Two of the four folding arms of a mini quadcopter need this upper half, 400,000 a year, which holds the motor and guides its wires past the hinge. Take the pivot axis on the seam as datum, x toward the motor, in mm: a post 3.06 across at z -3.6, narrowing 0.6° a side, passes through; a lug lies above z 3.42; the motor can, 7.0 across and 16.5 long, stands at x 18.1 with its top at z 7.5 and its shaft pointing up. The lower half meets it at z 0, with a 1.2 mm screw coming up at x 11.55. The arm folds up to 130.5° toward +y; open, its -y flank, 3.4 from the middle, rests on a stop up to x 3.1, with 29 N from a finger on the motor. Two 0.7 mm wires must pass the post on the -y side without being pinched.

The wires decide the shape. A closed sleeve of 2.5 mm radius keeps them off the post, and a groove 1.6 mm high runs round it from the -y side, so they wind on to the sleeve as the arm folds. That makes the piece handed.

It is injection moulded in ABS, with the seam as parting plane and every hollow open to it. The bore has the post's own draft, which keeps 0.1 mm of room all the way up.

The motor is pressed into a 6.95 mm seat, 0.05 mm under its can, up against a 1 mm lip with a 4.4 mm eye for the shaft. The bore's limits of +0.04 and -0.045 mm leave 0.01 mm of grip at the loosest, on a can of exactly 7.0 mm. Four windows, 3.5 mm wide, bare the can to the air.

A 2.9 mm boss for the screw reaches 2.1 mm below the seam, so it can also line up the lower half. The beam is 6.8 mm wide with side walls of about 1 mm.

The model, in CadQuery:

```python
"""Upper arm mirrored. For the front right and the rear left."""

import math
import cadquery as cq

DRAFT = 1.5
RIB_DRAFT = 0.6
ARM_LENGTH = 18.1
LUG_R = 5
STOP_END = 3.1
POST_BORE = 3.26
TONGUE_TIP = 3.1
TONGUE_SLIT = 0.4
ARM_W, ARM_H, ARM_BEVEL = 6.8, 3.4, 0.7
WAY_W = 4.8
WAY_H = 2.2
WAY_FROM = TONGUE_TIP - TONGUE_SLIT
SLEEVE_R, GROOVE_H, GROOVE_END = 2.5, 1.6, 210  # the leads' groove round the pivot's sleeve keeps its width up to the full fold
ARM_SCREW_X = 11.55
ARM_PILOT = 0.95
ARM_BOSS = 2.9
ARM_BOSS_END = -2.1
POD_R = 4.95
POD_TOP = 8.5
POD_EYE = 4.4
WINDOW_W, WINDOW_SILL = 3.5, 4.7
MOTOR_D = 7
MOTOR_TOP = 7.5
MOTOR_SEAT = 6.95


def tan(angle):
    return math.tan(math.radians(angle))


def polar(radius, angle):
    return radius * math.cos(math.radians(angle)), radius * math.sin(math.radians(angle))


def arm_beam(height, bevel):
    return (
        cq.Workplane("XY")
        .center(ARM_LENGTH / 2, 0)
        .slot2D(ARM_LENGTH + ARM_W, ARM_W)
        .extrude(height, taper=DRAFT)
        .faces(">Z")
        .edges()
        .chamfer(bevel)
    )


def post_bore():
    """Through both halves, with the post's own draft"""
    return cq.Workplane(obj=cq.Solid.makeCone(
        POST_BORE / 2, POST_BORE / 2 - 2 * ARM_H * tan(RIB_DRAFT), 2 * ARM_H, pnt=cq.Vector(0, 0, -ARM_H)
    ))


def upper_room():
    """The hollow of an arm's upper half. The leads pass the post outside a closed sleeve, on the stop side, and wind on to it as the arm folds"""
    seat, mouth = MOTOR_SEAT / 2, MOTOR_D / 2 + 0.15
    leave = polar(SLEEVE_R, GROOVE_END)
    along = polar(4, GROOVE_END + 90)
    way = (
        cq.Workplane("XY")
        .center((WAY_FROM + ARM_LENGTH) / 2, 0)
        .rect(ARM_LENGTH - WAY_FROM, WAY_W)
        .extrude(WAY_H, taper=DRAFT)
    )
    groove = (
        cq.Workplane("XY")
        .moveTo(SLEEVE_R, 0)
        .lineTo(STOP_END + 0.5, 0)
        .lineTo(STOP_END + 0.5, LUG_R)
        .lineTo(-LUG_R, LUG_R)
        .lineTo(-LUG_R, -LUG_R)
        .lineTo(leave[0] + along[0], leave[1] + along[1])
        .lineTo(*leave)
        .threePointArc(polar(SLEEVE_R, GROOVE_END / 2), (SLEEVE_R, 0))
        .close()
        .extrude(GROOVE_H)
    )
    motor = (
        cq.Workplane("XZ", origin=(ARM_LENGTH, 0, 0))
        .polyline([(0, 0), (mouth, 0), (seat + 0.03, 1), (seat, WINDOW_SILL - 2.5), (seat, MOTOR_TOP), (0, MOTOR_TOP)])
        .close()
        .revolve(360, (0, 0), (0, 1))
    )
    return way.union(groove).union(post_bore()).union(motor)


def window(plane):
    half = WINDOW_W / 2
    top = half + (POD_TOP - WINDOW_SILL) * tan(DRAFT)
    return (
        cq.Workplane(plane, origin=(ARM_LENGTH, 0, 0))
        .polyline([(-half, WINDOW_SILL), (half, WINDOW_SILL), (top, POD_TOP), (-top, POD_TOP)])
        .close()
        .extrude(1.5 * POD_R, both=True)
    )


def make_upper_arm():
    """For the front left and the rear right."""
    pod = (
        cq.Workplane("XY", origin=(ARM_LENGTH, 0, 0))
        .circle(POD_R)
        .extrude(POD_TOP, taper=1)
        .faces(">Z")
        .edges()
        .fillet(0.6)
        .cut(window("XZ"))
        .cut(window("YZ"))
    )
    cap = (
        cq.Workplane("XY", origin=(ARM_LENGTH, 0, MOTOR_TOP))
        .circle(MOTOR_SEAT / 2 - 0.05)
        .extrude(POD_TOP - MOTOR_TOP)
    )
    foot = cq.Vector(ARM_SCREW_X, 0, ARM_BOSS_END)
    boss = cq.Solid.makeCone(ARM_BOSS / 2 - 0.04, ARM_BOSS / 2, WAY_H - ARM_BOSS_END, pnt=foot)
    pilot = cq.Solid.makeCone(ARM_PILOT / 2 + 0.02, ARM_PILOT / 2 - 0.02, 4, pnt=foot)
    eye = cq.Workplane("XY", origin=(ARM_LENGTH, 0, -1)).circle(POD_EYE / 2).extrude(POD_TOP + 2)
    return (
        arm_beam(ARM_H, ARM_BEVEL)
        .union(pod.union(cap))
        .cut(upper_room())
        .union(cq.Workplane(obj=boss))
        .cut(cq.Workplane(obj=pilot))
        .cut(eye)
    )


result = make_upper_arm().mirror("XZ")
```
